The shoulder servo of a small humanoid floats on rubber struts, three in front and three behind. This bracket ties one row of three to the trunk's cage. Four a year; the same piece turned over serves front and rear.

Datum: x 0 on the cage's outer wall, y 0 where the struts' end faces bear, z 0 at the middle strut. The struts are 10 mm across and lie along y at x 35.5, z −28, 0 and 28. Their M3 studs reach to y 6 and take 2.4 mm nuts. The wall has M2.5 threads at y 8.5, z ±18, and ends at y 13. Under the rear bracket on the right stands a switch holder, whose top lies 34.25 mm below the middle strut.

The servo's 8.4 N m is taken between two brackets 84 mm apart, so up to 100 N acts up or down at the struts. A dive on the shoulder pushes one bracket toward the wall with 250 N.

Two faces at right angles, one for the struts and one for the wall: that is a piece of angle. I saw 68 mm of 40 × 15 × 3 in 6061-T6 and mill it from its two outer faces. The studs decide the thickness, since 6 − 2.4 leaves 3.6 mm at most. The length must not come out over 68 mm, as that leaves only 0.25 mm above the switch holder.

The 100 N acts 35.5 mm from the wall, or 3.6 N m. The leg is 68 mm deep in that direction, and the two wall screws, 36 mm apart, see about 100 N each. There is metal to spare, so the leg becomes a lattice: four triangles leave diagonals that carry the up-and-down load and the dive's push to the wall.

The foot reaches the cage's edge at y 13 only round each screw. Between and beyond the screws it is cut back to 8.5 mm and has a row of 2.2 mm lightening holes. The part is symmetrical about its middle, so it fits either way up.

The model, in build123d:

```python
"""Shoulder bracket."""

from types import SimpleNamespace
from build123d import *

CLEAR = {2: 2.2, 2.5: 2.7, 3: 3.4}
CORNER = 3.2  # inside corners of milled windows, unless told; this part's have SMALL_CORNER
SMALL_CORNER = 2.2
BAR = 5  # bars of a lattice, unless told; this part's is given 4
EX106 = SimpleNamespace(body=29, wide=40.2, head=14, tail=45.5, toe=51.1, front=16, back=46.5, deep=50.5, flange=4, across=34.6, rows=(6, -16, -38), screw=2.5, horn=28, horn_t=4, pilot=10, pcd=22, socket=-27, sync=(-10, -34))
CAGE_W = 140
SHOULDER_X = 155
RAIL_Y = 50.5  # screws in the cage's front and rear edge
PLATE_W = 54
PLATE_T = 6
STRUT_L = 15
STRUT_PITCH = 28
STRUT_OUT = SHOULDER_X - EX106.back - PLATE_T / 2 - CAGE_W / 2  # from the cage's wall
BRACKET_L, BRACKET_FOOT, BRACKET_T, BRACKET_H, BRACKET_BOLT, BRACKET_STOCK = 40, 13, 3, 68, 18, 15  # from an angle 40 x 15 x 3
BRACKET_Y = PLATE_W / 2 + STRUT_L
BOTH = (1, -1)


def mirrored(cells, x=True, y=False):
    return [[(a * u, b * v) for u, v in cell] for cell in cells for a in BOTH[:1 + x] for b in BOTH[:1 + y]]


def inset(cell, by):
    """A convex cell drawn in all round, anticlockwise."""
    points = [Vector(*p) for p in cell]
    if (points[1] - points[0]).cross(points[2] - points[1]).Z < 0:
        points.reverse()
    normals = [Vector(0, 0, 1).cross(p - points[k - 1]).normalized() for k, p in enumerate(points)]
    return [p + (a + b) * (by / (1 + a.dot(b))) for p, a, b in zip(points, normals, normals[1:] + normals[:1])]


def windows(cells, bar=BAR, corner=CORNER):
    """Lattice openings: each cell less half a bar all round, with round corners."""
    with BuildSketch() as openings:
        for cell in cells:
            Polygon(*inset(cell, bar / 2), align=None)
        fillet(openings.vertices(), corner)
    return openings.sketch


def holes(points, d):
    with BuildSketch() as drilled:
        with Locations(*points):
            Circle(d / 2)
    return drilled.sketch


def together(*sketches):
    return Sketch([face for sketch in sketches for face in sketch.faces()])


STRUT_LEVELS = (-STRUT_PITCH, 0, STRUT_PITCH)


def bracket_lattice():
    near, far, top = BRACKET_T + 1, STRUT_OUT - 2, BRACKET_H / 2 - 2
    cells = mirrored([[(near, 1), (far, 1), (far, top - 2)], [(near, 1), (far, top), (near, top)]], False, True)
    return Plane.XZ * together(windows(cells, 4, SMALL_CORNER), holes([(STRUT_OUT, z) for z in STRUT_LEVELS], CLEAR[3]))


def bracket_foot():
    """The foot is cut back to a lobe round each screw, and has a row of lightening holes."""
    waist, lobe, beyond = BRACKET_T + 5.5, 5, BRACKET_STOCK + 8
    half = [(waist, BRACKET_BOLT - lobe - 7), (BRACKET_FOOT, BRACKET_BOLT - lobe), (BRACKET_FOOT, BRACKET_BOLT + lobe), (waist, BRACKET_BOLT + lobe + 7), (waist, BRACKET_H), (beyond, BRACKET_H)]
    with BuildSketch() as scallops:
        Polygon(*half, *((y, -z) for y, z in half[::-1]), align=None)
        fillet(scallops.vertices().group_by(Axis.X)[0], 4)
    row = [(BRACKET_T + 2.5, z) for z in (0, *(e * (BRACKET_BOLT + step) for e in BOTH for step in (-9, 9)))]
    return Plane.YZ * together(scallops.sketch, holes([(RAIL_Y - BRACKET_Y, e * BRACKET_BOLT) for e in BOTH], CLEAR[2.5]), holes(row, CLEAR[2]))


def bracket_profile():
    return [(0, 0), (BRACKET_L, 0), (BRACKET_L, BRACKET_T), (BRACKET_T, BRACKET_T), (BRACKET_T, BRACKET_STOCK), (0, BRACKET_STOCK)]


with BuildPart() as bracket:
    with BuildSketch():
        Polygon(*bracket_profile(), align=None)
    extrude(amount=BRACKET_H / 2, both=True)
    extrude(bracket_lattice(), amount=BRACKET_FOOT, both=True, mode=Mode.SUBTRACT)
    extrude(bracket_foot(), amount=BRACKET_T, both=True, mode=Mode.SUBTRACT)

result = bracket.part
```
